Design the blank, outline and holes, of the main circuit board in a small quadcopter. It carries the flight controller and four motor drives. Datum: the craft's centre, nose toward -y, mm.

- Supports: M2 screws 18.0 ahead, behind and to each side, in rubber grommets with a 3 neck and a groove for 1.6.
- From each of the four diagonals come three motor leads, 1.3 thick, and two lamp leads, 0.8 thick. They are soldered from above, with the board in place.
- Two supply leads, 3 thick over their sleeve, leave upward near the front. They carry 60 A for seconds.
- A capacitor's two thin leads arrive from behind.
- USB must be reachable from the right, outside a cover whose side is at x -13.5.
- Obstacles: 4 mm posts at (±10, 24); a bar's rear face at y -36.5; the cover's inside, 23 wide at the front. Behind y -32 the cover's sides are open at the board's height.
- 2,000 a year.

Leads come in along the diagonals, so I turn a square board corner forward: each edge then faces an arm and has its motor's drive beside it. It is 42 mm across the edges, which clears the rear posts by 1 mm.

The material is 1.6 mm FR4, to suit the grommets, etched and drilled as a normal multilayer board, but with 2 oz copper for the 60 A: two planes carry it to the drives and two carry it back. The four support holes are 3 mm, on a 25.5 mm square.

Along each edge are three 1 mm plated holes, 6.5 mm apart, for the motor, with two of 0.7 mm between them for the lamps. Their leads lie on top, so a motor is changed without lifting the board.

The corners are cut at 22 mm, except for two tabs. The front one, 20.4 mm wide, fits inside the cover and reaches y -32; it has two 2 mm holes for the supply. The right one is 11 mm wide and brings the USB socket out to 26 mm. Two small holes at the rear take the capacitor.

CAD program (CadQuery, mm):

```python
"""Control board. Flight controller on top, four motor drives underneath; every lead is soldered on its top side.

Drawn with its edges along x and y and its underside at z = 0; turned by +45 degrees about z, it lies in the craft's axes.
"""

from math import cos, radians, sin
import cadquery as cq

ARM_ANGLE = 43  # from the cross axis
CORNERS = {
    "front left": (-ARM_ANGLE, 29, 1),
    "front right": (180 + ARM_ANGLE, 220, -1),
    "rear right": (180 - ARM_ANGLE, 97, 1),
    "rear left": (ARM_ANGLE, 18, -1),
}
STACK_HOLES, STACK_TURN = 25.5, 45  # control board: 25.5 x 25.5, one corner forward
BOARD_W, BOARD_REACH, BOARD_T, BOARD_HOLE = 42, 22, 1.6, 3  # across the edges that face the arms; from the centre to a cut corner
BATTERY_TAB_W, BATTERY_TAB_TO, USB_TAB_W, USB_TAB_TO = 20.4, 32, 11, 26  # at the front corner, under the canopy, and at the right corner
BATTERY_HOLE, MOTOR_PAD_HOLE, THIN_PAD_HOLE = 2, 1, 0.7  # plated: the battery lead goes into its holes, the other leads lie on top of their pads
EDGE_PAD_AT, MOTOR_PAD_PITCH = 19.1, 6.5  # the same along each edge
MOTOR_PADS = [(EDGE_PAD_AT, j * MOTOR_PAD_PITCH) for j in (-1, 0, 1)]
LAMP_PADS = {"+": (EDGE_PAD_AT + 0.5, MOTOR_PAD_PITCH / 2), "-": (EDGE_PAD_AT + 0.5, -MOTOR_PAD_PITCH / 2)}
BATTERY_PADS = {"+": (0.4, -29.2), "-": (7.3, -29.2)}
CAPACITOR_PADS = {"+": (3.3, 20.4), "-": (-3.3, 20.4)}  # in the craft's x and y


def turned(x, y, angle):
    """The point (x, y) turned about the origin."""
    a = radians(angle)
    return x * cos(a) - y * sin(a), x * sin(a) + y * cos(a)


def on_board(x, y):
    """A point of the craft's plan, in the control board's own x and y."""
    return turned(x, y, -STACK_TURN)


def fourfold(x, y):
    return [(x, y), (-x, y), (-x, -y), (x, -y)]


def rounded_plate(corners, thickness):
    """A plate from corners (x, y, radius)."""
    plate = cq.Workplane("XY").polyline([c[:2] for c in corners]).close().extrude(thickness)
    for x, y, radius in corners:
        corner = cq.selectors.NearestToPointSelector((x, y, thickness / 2))
        plate = plate.edges("|Z").edges(corner).fillet(radius)
    return plate


BOARD_HOLES = fourfold(STACK_HOLES / 2, STACK_HOLES / 2)


def control_board_outline():
    """A square with cut corners, a tab for the battery lead and the shunt, and one for the USB socket."""
    def slant(across):
        return BOARD_W / 2 / cos(radians(STACK_TURN)) - across

    cut, battery, usb = slant(BOARD_REACH), BATTERY_TAB_W / 2, USB_TAB_W / 2
    left = [(battery, -BATTERY_TAB_TO, 2), (battery, -slant(battery), 1.5), (BOARD_REACH, -cut, 2), (BOARD_REACH, cut, 2), (cut, BOARD_REACH, 2)]
    tab = [(-slant(usb), usb, 1), (-USB_TAB_TO, usb, 0.8)]
    right = [(-cut, BOARD_REACH, 2), *tab, *[(x, -y, r) for x, y, r in tab[::-1]], *[(-x, y, r) for x, y, r in left[1::-1]]]
    return [(*on_board(x, y), radius) for x, y, radius in left + right]


def drilled(plate, points, diameter):
    """The plate with a hole through it at each point."""
    return plate.faces(">Z").workplane(origin=(0, 0, 0)).pushPoints(points).hole(diameter)


board = rounded_plate(control_board_outline(), BOARD_T)
board = drilled(board, BOARD_HOLES, BOARD_HOLE)
for pads, size in ((BATTERY_PADS, BATTERY_HOLE), (CAPACITOR_PADS, THIN_PAD_HOLE)):
    board = drilled(board, [on_board(*pad) for pad in pads.values()], size)
for places, size in ((MOTOR_PADS, MOTOR_PAD_HOLE), (LAMP_PADS.values(), THIN_PAD_HOLE)):
    board = drilled(board, [turned(x, y, i * 360 / len(CORNERS)) for i in range(len(CORNERS)) for x, y in places], size)

result = board
```
